One plate must carry a small gear motor and one end of the shaft that it drives, in the heel of a prosthetic hand. All positions are from the driven shaft's axis.

- Shaft: 3 mm journal in a bush of 4.5 mm outside and 3 mm long. A thrust bearing, 8 mm across, pushes on the plate from the motor's side with up to 100 N.
- Motor: axis 11.2 mm below, parallel. It has a 6.5 mm pilot 0.8 mm high, and two M1.6 threads on a 9.5 mm circle, 2.8 mm deep. Its 10 mm shaft passes through to a gear nearly 6 mm long on the far side.
- Frame: flat face 12.5 mm behind, starting 6.8 mm below the axis. A 2 mm dowel sits 0.3 mm above the axis, with M2 screws 4.1 mm above and below the dowel.
- Cover box: its floor is 17.8 mm below. An M2 screw comes up through it, 8.5 mm behind the axis.

Thirty a year.

Gear mesh depends on the distance between the two axes, so the bush's seat and the motor's pilot hole are reamed in one set-up, in one piece of milled 6061.

The 10 mm motor shaft must leave room for its gear, which limits the plate to 4 mm. A pocket 8.03 mm across and 1 mm deep centres the thrust bearing, and the remaining 3 mm is exactly the bush's length. The motor's screw heads are sunk 1.7 mm on the gear side, which keeps them clear of the gears.

The back edge stands on the frame over 13.2 mm, with the dowel hole between two M2 threads. The thrust tries to tip this narrow foot: 100 N × 12.5 mm over a 2 mm half-width pulls about 310 N on each screw, which M2 takes.

Below the frame the back edge steps in by 1 mm. The plate reaches the box's floor, where a tapped hole holds the box.

The model, in CadQuery:

```python
"""Swing motor plate. The driven shaft's axis runs along x at y = -2.5, z = 28.3; the frame lies toward +y, the motor toward -x, and z is up."""

import cadquery as cq

TIGHT = 2
PITCH = {1.6: 0.35, 2: 0.4, 2.5: 0.45, 3: 0.5, 4: 0.7, 5: 0.8, 6: 1, 8: 1.25}
CLEAR = {1.6: 1.8, 2: 2.4, 2.5: 2.9, 3: 3.4, 5: 5.3, 8: 8.4}
MOUNT_THREAD, DOWEL_DEPTH = 4.6, 5
MOTOR_PCD = 9.5
PILOT_D = 6.5
MODULE = 0.4
TEETH = 28
CENTRES = MODULE * TEETH
THRUST_SEAT = 8.03
WORM_BUSH = (3, 4.5, 3)
HEAD_WELL_D = 3.4
MOTOR_TWIST = 45
FRAME_Y = 10
FRAME_BOTTOM = 22
SWING_Y = -13.5
BASE_ROOF = 26.5
WORM_MODULE = 0.5
WORM_D = 6
WHEEL_TEETH = 32
WHEEL_FACE = 3.6
WORM_Y, WORM_Z = SWING_Y + (WORM_D + WORM_MODULE * WHEEL_TEETH) / 2, BASE_ROOF + WHEEL_FACE / 2
RING_TOP = 35.2
SWING_POSTS, SWING_POST_T, SWING_POST_FRONT, SWING_SCREW_GAP = (-19, 16), 4, -9, 4.1
SWING_MOTOR_X, SWING_MOTOR_Z = SWING_POSTS[1] - SWING_POST_T / 2, WORM_Z - CENTRES
SWING_SCREW_Z = (FRAME_BOTTOM + RING_TOP) / 2
POST_POCKET = 1
PLATE_WELL, BOX_SCREW_Y, BOX_THREAD = 1.7, 6, 5
BOX_BOTTOM = 9
BOX_WALL = 1.3


def tapped(body, mouth, points, d, depth):
    """Blind threads at their major diameter, and the core holes two pitches deeper."""
    return (
        body.copyWorkplane(mouth)
        .pushPoints(points)
        .cboreHole(d - PITCH[d], d, depth, depth + 2 * PITCH[d])
    )


x, face, bottom = SWING_POSTS[1], SWING_MOTOR_X + SWING_POST_T, BOX_BOTTOM + BOX_WALL + 0.2

# each corner is (y, z, fillet radius)
corners = [
    (SWING_POST_FRONT, bottom, 1),
    (FRAME_Y - 1, bottom, 1),
    (FRAME_Y - 1, FRAME_BOTTOM - 3, 5),
    (FRAME_Y, FRAME_BOTTOM, 0),
    (FRAME_Y, RING_TOP, 0),
    (SWING_POST_FRONT, RING_TOP, 6),
]
plate = (
    cq.Workplane("YZ", origin=(SWING_MOTOR_X, 0, 0))
    .polyline([(y, z) for y, z, _ in corners])
    .close()
    .extrude(SWING_POST_T)
)
for y, z, radius in corners:
    if radius:
        plate = plate.edges(cq.selectors.NearestToPointSelector((x, y, z))).fillet(radius)

# the pocket for the thrust bearing, and the seat of the bush behind it
plate = (
    plate.copyWorkplane(cq.Workplane("ZY", origin=(SWING_MOTOR_X, WORM_Y, WORM_Z)))
    .pushPoints([(0, 0)])
    .cboreHole(WORM_BUSH[1], THRUST_SEAT, POST_POCKET)
)

# the motor's pilot and its two face screws
plate = (
    plate.copyWorkplane(cq.Workplane("YZ", origin=(face, WORM_Y, SWING_MOTOR_Z)))
    .pushPoints([(0, 0)])
    .hole(PILOT_D)
    .polarArray(MOTOR_PCD / 2, MOTOR_TWIST, 360, 2)
    .cboreHole(CLEAR[1.6], HEAD_WELL_D, PLATE_WELL)
)

# the screws and the dowel to the frame
mounting = cq.Workplane("ZX", origin=(x, FRAME_Y, SWING_SCREW_Z))
plate = tapped(plate, mounting, [(-SWING_SCREW_GAP, 0), (SWING_SCREW_GAP, 0)], 2, MOUNT_THREAD)
plate = plate.copyWorkplane(mounting).pushPoints([(0, 0)]).hole(TIGHT, DOWEL_DEPTH)

# the box screw, from below
plate = tapped(plate, cq.Workplane("YX", origin=(x, BOX_SCREW_Y, bottom)), [(0, 0)], 2, BOX_THREAD)

result = plate
```
